- Middle layer of a model-aircraft servo's case; carries motor, gears and sensor. 5,000 a year.
- Datum, mm: x from the cable end, y from the centreline, z from the servo's underside.
- Base below z 3.8, cover above z 21.4: both 35.8 x 15, corners R1.2, four M1.6 screws 1.4 from the sides. Cover end walls 0.9, corner posts 2.9 square; base side walls 0.8.
- Motor: x 26.85, 17 across, face z 18.8, nose 5 across and 0.8 high, screws y ±4.5, 3.25 pinion to z 21.5. It sheds 3 W.
- Output bearing 11 x 4: x 10.2, top z 20.1, 250 N.
- Bushes, 3.02 shanks: x 19.2, flange z 20.1; x 27, flange z 24.6, inside a turning 5.8 bore.
- Wheel, 13.14 across: x 19.2, z 20.45 to 21.35, driven by the motor pinion.
- Sensor: x 10.2, face z 12.8, centred by a 7.94 spigot, M1.6 screws at ±(5.3, 4.1).
- Board: top z 3.0, 1.1 notches at x 18.95.
- Lead's rubber neck: 6.1 x 3.3, centre z 3.0.

The axes must keep their centres and the motor's heat must get out, so this is 6061-T6 aluminium, milled from bar and anodised. Bearing and bush seats are cut in one set-up.

- The 17.04 motor seat is wider than the case and opens a window on each side. It leaves 0.43 at the far end, so the six cooling grooves, 0.25 deep, stop short there.
- A tower, 5.4 across, carries the upper bush inside the 5.8 bore with 0.2 to spare. Its own 3.6 bore clears the motor pinion.
- The driven wheel reaches 1.5 under the tower. Its pocket is therefore 1.7 longer towards the cable end, and the wheel drops in there and slides across.
- Lips at both ends fit inside the cover's end walls with 0.03 play.
- Two ledges hold the board down, and a 1.0 peg on each enters its notch.
- The lead's notch is 0.6 high here; with 2.2 more in the base it squeezes the rubber.

The model, in FreeCAD:

```python
"""Middle case."""

import FreeCAD as App
import Part
from FreeCAD import Vector
import math


class Gear:
    def __init__(self, module, count, shift, tip_d, thinning):  # thinning: its share of the backlash
        self.module, self.count, self.shift, self.tip_d, self.thinning = module, count, shift, tip_d, thinning


LENGTH = 35.8
WIDTH = 15
CORNER_R = 1.2
BASE_TOP, DECK_TOP = 3.8, 21.4  # the two seams
END_WALL, SIDE_WALL = 0.9, 0.8
LIP_PLAY = 0.03  # a side, between a locating lip and its wall
LEAD_IN, SMALL_CHAMFER = 0.3, 0.2  # at each mouth and spigot; where a wall or rim is too thin for that, and on what enters a mouth
SCREW_INSET, SCREW_D, SCREW_HOLE, SCREW_CORE = 1.4, 1.6, 1.7, 1.25
POST = 2.9
CORNERS = [(x, side * (WIDTH / 2 - SCREW_INSET)) for x in (SCREW_INSET, LENGTH - SCREW_INSET) for side in (-1, 1)]
MOTOR_PINION, FIRST_WHEEL = Gear(0.3, 8, 0.6, 3.25, 0.02), Gear(0.3, 43, -0.6, 13.14, 0.02)  # would be module 0.2; 0.3 is the finest hob
SECOND_PINION, THIRD_WHEEL = Gear(0.3, 9, 0.6, 3.55, 0.01), Gear(0.3, 43, -0.6, 13.14, 0.01)
THIRD_PINION, OUTPUT_WHEEL = Gear(0.4, 11, 0.55, 5.6, 0.01), Gear(0.4, 34, -0.55, 13.9, 0.01)
OUTPUT_X = 10.2
MIDDLE_X = OUTPUT_X + OUTPUT_WHEEL.module * (OUTPUT_WHEEL.count + THIRD_PINION.count) / 2
END_X = MIDDLE_X + THIRD_WHEEL.module * (THIRD_WHEEL.count + SECOND_PINION.count) / 2  # the second gear's
MOTOR_X = MIDDLE_X + FIRST_WHEEL.module * (FIRST_WHEEL.count + MOTOR_PINION.count) / 2
BUSH_SEAT_D = 3
BUSH_SEAT_L = 1.3
POCKET_FLOOR = 20.1
TOWER_D, TOWER_TOP, TOWER_BORE, TOWER_ROOF, TOWER_WINDOW_TOP = 5.4, 24.6, 3.6, 21.8, 21.6
WHEEL_ROOM_R = 6.7
FIRST_SLIDE = 1.7
LOWER_BEARING = (4, 11, 4)
LOWER_BEARING_Z = POCKET_FLOOR - LOWER_BEARING[2]
BEARING_GRIP = 0.01  # N7 seats
LOWER_SEAT_D = LOWER_BEARING[1] - BEARING_GRIP
GEAR_ROOM_R = 1.3
GROOVES, GROOVE_W, GROOVE_DEPTH, GROOVE_PITCH, GROOVE_Z = 6, 1.2, 0.25, 2.65, 5.25
GROOVE_GAP, GROOVE_CUTTER_R = 10.8, 3  # left plain about the window; radius of the run-out
GROOVE_END_GAP = 4.0  # left plain where the motor seat thins the far wall
WINDOW_W = 9.1
LIP_H, LIP_L = 0.9, 1.4
NOSE_ROOM_D, NOSE_ROOM_H = 5.1, 0.9
BAY_END, BAY_TOP, BAY_R = 17.5, 12.8, 1.6  # the room of board and sensor
LEDGE_X, LEDGE_L, LEDGE_W = 18.95, 2.8, 1.1  # two ledges locate the base and hold the board down
LEDGE_Y = WIDTH / 2 - SIDE_WALL - LIP_PLAY - LEDGE_W / 2
PEG_D = 1.0
PEG_H = 0.7
COUPLER_ROOM_D = 8  # clear of the lower bearing's inner ring
MOTOR_D = 17
MOTOR_PLAY = 0.04
MOTOR_FACE = 18.8
MOTOR_SCREW_Y = 4.5
MOTOR_SCREW_Z = 20.0
SMALL_SCREW_HOLE, SMALL_SCREW_SINK = 1.8, 3.4
POT_EARS = [(5.3, 4.1), (-5.3, -4.1)]
POT_THREAD_DEPTH, POT_DRILL_DEPTH = 3.5, 4.2
BOARD_T = 0.8
BOARD_Z = 2.2
LEAD_Z = 3.0
CLAMP_L, GROMMET_NOTCH = 3.0, (6.6, 2.8)  # squeezes the neck's two walls by 28% over that length, which holds the lead against 10 N


def outline(*arcs):
    """A face bounded by arcs (x, y, radius, first angle, last angle), each joined to the next by a line."""
    points = []
    for x, y, r, first, last in arcs:
        angles = [math.radians(a) for a in (first, (first + last) / 2, last)]
        points.append([Vector(x + r * math.cos(a), y + r * math.sin(a), 0) for a in angles])
    edges = []
    for k, (start, middle_point, end) in enumerate(points):
        edges.append(Part.Arc(start, middle_point, end).toShape())
        edges.append(Part.makeLine(end, points[(k + 1) % len(points)][0]))
    return Part.Face(Part.Wire(edges))


def rounded_rectangle(x, y, length, width, r):
    a, b = length / 2 - r, width / 2 - r
    return outline(
        (x + a, y + b, r, 0, 90),
        (x - a, y + b, r, 90, 180),
        (x - a, y - b, r, 180, 270),
        (x + a, y - b, r, 270, 360),
    )


def extrude(face, bottom, top):
    return face.translated(Vector(0, 0, bottom)).extrude(Vector(0, 0, top - bottom))


def cylinder(d, x, y, bottom, top):
    return Part.makeCylinder(d / 2, top - bottom, Vector(x, y, bottom))


def plan(inset=0):
    """The case seen from above."""
    return rounded_rectangle(LENGTH / 2, 0, LENGTH - 2 * inset, WIDTH - 2 * inset, CORNER_R - inset)


def bay():
    return rounded_rectangle((CLAMP_L + BAY_END) / 2, 0, BAY_END - CLAMP_L, WIDTH - 2 * SIDE_WALL, BAY_R)


def motor_seat():
    """The motor's round seat, which opens into a window on each side."""
    window_l = MOTOR_D + 5
    window = Part.makeBox(WINDOW_W, window_l, MOTOR_FACE - BASE_TOP, Vector(MOTOR_X - WINDOW_W / 2, -window_l / 2, BASE_TOP))
    return cylinder(MOTOR_D + MOTOR_PLAY, MOTOR_X, 0, BASE_TOP, MOTOR_FACE).fuse(window).removeSplitter()


def first_pocket():
    slot = outline(
        (MIDDLE_X, 0, WHEEL_ROOM_R, -90, 90),
        (MIDDLE_X - FIRST_SLIDE, 0, WHEEL_ROOM_R, 90, 270),
    )
    bearing_room = cylinder(LOWER_BEARING[1] + 2, OUTPUT_X, 0, POCKET_FLOOR, DECK_TOP)
    return extrude(slot, POCKET_FLOOR, DECK_TOP).fuse(bearing_room).removeSplitter()


def lip_plan():
    """The outline between the cover's corner posts; its two ends stand on the deck as lips."""
    return rounded_rectangle(LENGTH / 2, 0, LENGTH - 2 * (END_WALL + LIP_PLAY), WIDTH - 2 * (POST + LIP_PLAY), GEAR_ROOM_R)


def between_lips():
    inset = END_WALL + LIP_L
    return Part.makeBox(LENGTH - 2 * inset, WIDTH, LIP_H + 2, Vector(inset, -WIDTH / 2, DECK_TOP - 1))


GROOVE_RUN_OUT = math.sqrt(GROOVE_DEPTH * (2 * GROOVE_CUTTER_R - GROOVE_DEPTH))
GROOVE_X = [MOTOR_X + way * (GROOVE_GAP / 2 + GROOVE_RUN_OUT) for way in (-1, 1)]
GROOVE_Y = GROOVE_END_GAP / 2 + GROOVE_RUN_OUT


def groove():
    """What one cooling groove takes out of the walls."""
    reach = GROOVE_CUTTER_R - GROOVE_DEPTH
    cutter_y = WIDTH / 2 + reach
    corner_y = WIDTH / 2 - CORNER_R
    r = CORNER_R - GROOVE_DEPTH
    core = outline(
        (LENGTH + reach, GROOVE_Y, GROOVE_CUTTER_R, 225, 180),
        (LENGTH - CORNER_R, corner_y, r, 0, 90),
        (GROOVE_X[1], cutter_y, GROOVE_CUTTER_R, 270, 225),
        (GROOVE_X[0], cutter_y, GROOVE_CUTTER_R, 315, 270),
        (CORNER_R, corner_y, r, 90, 180),
        (CORNER_R, -corner_y, r, 180, 270),
        (GROOVE_X[0], -cutter_y, GROOVE_CUTTER_R, 90, 45),
        (GROOVE_X[1], -cutter_y, GROOVE_CUTTER_R, 135, 90),
        (LENGTH - CORNER_R, -corner_y, r, 270, 360),
        (LENGTH + reach, -GROOVE_Y, GROOVE_CUTTER_R, 180, 135),
    )
    return extrude(plan(-1), 0, GROOVE_W).cut(extrude(core, -1, GROOVE_W + 1))


def seat(d, depth, lead_in=LEAD_IN):
    """A round seat with a chamfered mouth at z = 0, as a body to cut with; it reaches down."""
    mouth = Part.makeCone(d / 2, d / 2 + lead_in, lead_in, Vector(0, 0, -lead_in))
    return cylinder(d, 0, 0, -depth, -lead_in).fuse(mouth)


middle = extrude(plan(), BASE_TOP, DECK_TOP)
one_groove = groove()
for k in range(GROOVES):
    middle = middle.cut(one_groove.translated(Vector(0, 0, GROOVE_Z + k * GROOVE_PITCH)))
middle = middle.cut(motor_seat())
motor_mouth = seat(MOTOR_D + MOTOR_PLAY, LEAD_IN, SMALL_CHAMFER)
motor_mouth.Placement = App.Placement(Vector(MOTOR_X, 0, BASE_TOP), App.Rotation(Vector(1, 0, 0), 180))
middle = middle.cut(motor_mouth)
notch_w, notch_h = GROMMET_NOTCH
notch_l = 2 * CLAMP_L + 1
middle = middle.cut(Part.makeBox(notch_l, notch_w, notch_h, Vector(-notch_l / 2, -notch_w / 2, LEAD_Z - notch_h / 2)))

# the deck: lips, the tower over the motor pinion, the first wheel's pocket, seats
lips = extrude(lip_plan(), DECK_TOP, DECK_TOP + LIP_H)
lips = lips.makeChamfer(LEAD_IN, [e for e in lips.Edges if e.CenterOfMass.z > DECK_TOP + LIP_H - 0.01])
lips = lips.cut(between_lips())
middle = middle.fuse(lips).removeSplitter()
middle = middle.cut(first_pocket())
middle = middle.fuse(cylinder(TOWER_D, END_X, 0, DECK_TOP, TOWER_TOP)).removeSplitter()
middle = middle.cut(cylinder(2 * WHEEL_ROOM_R, MIDDLE_X, 0, POCKET_FLOOR, TOWER_WINDOW_TOP))
middle = middle.cut(seat(BUSH_SEAT_D, BUSH_SEAT_L + 0.2).translated(Vector(MIDDLE_X, 0, POCKET_FLOOR)))
middle = middle.cut(seat(BUSH_SEAT_D, BUSH_SEAT_L).translated(Vector(END_X, 0, TOWER_TOP)))
middle = middle.cut(seat(LOWER_SEAT_D, POCKET_FLOOR - LOWER_BEARING_Z).translated(Vector(OUTPUT_X, 0, POCKET_FLOOR)))
middle = middle.cut(cylinder(COUPLER_ROOM_D, OUTPUT_X, 0, BAY_TOP, POCKET_FLOOR))
middle = middle.cut(cylinder(NOSE_ROOM_D, MOTOR_X, 0, MOTOR_FACE, MOTOR_FACE + NOSE_ROOM_H))
middle = middle.cut(cylinder(TOWER_BORE, MOTOR_X, 0, MOTOR_FACE, TOWER_ROOF))
for side in (-1, 1):
    middle = middle.cut(cylinder(SMALL_SCREW_HOLE, MOTOR_X, side * MOTOR_SCREW_Y, MOTOR_FACE, DECK_TOP))
    middle = middle.cut(cylinder(SMALL_SCREW_SINK, MOTOR_X, side * MOTOR_SCREW_Y, MOTOR_SCREW_Z, DECK_TOP))

# underneath: the bay, the sensor's screw holes, the ledges with their pegs
middle = middle.cut(extrude(bay(), BASE_TOP, BAY_TOP))
for x, y in POT_EARS:
    middle = middle.cut(cylinder(SCREW_D, OUTPUT_X + x, y, BAY_TOP, BAY_TOP + POT_THREAD_DEPTH))
    middle = middle.cut(cylinder(SCREW_CORE, OUTPUT_X + x, y, BAY_TOP, BAY_TOP + POT_DRILL_DEPTH))
board_top = BOARD_Z + BOARD_T
for side in (-1, 1):
    ledge = extrude(rounded_rectangle(LEDGE_X, side * LEDGE_Y, LEDGE_L, LEDGE_W, 0.3), board_top, BASE_TOP)
    peg = cylinder(PEG_D, LEDGE_X, side * LEDGE_Y, board_top - PEG_H, board_top)
    peg = peg.makeChamfer(LEAD_IN, [e for e in peg.Edges if e.CenterOfMass.z < board_top - PEG_H + 0.01])
    middle = middle.fuse(ledge.fuse(peg)).removeSplitter()
for x, y in CORNERS:
    middle = middle.cut(cylinder(SCREW_HOLE, x, y, BASE_TOP, DECK_TOP))

result = middle.removeSplitter()
Part.show(result)
```
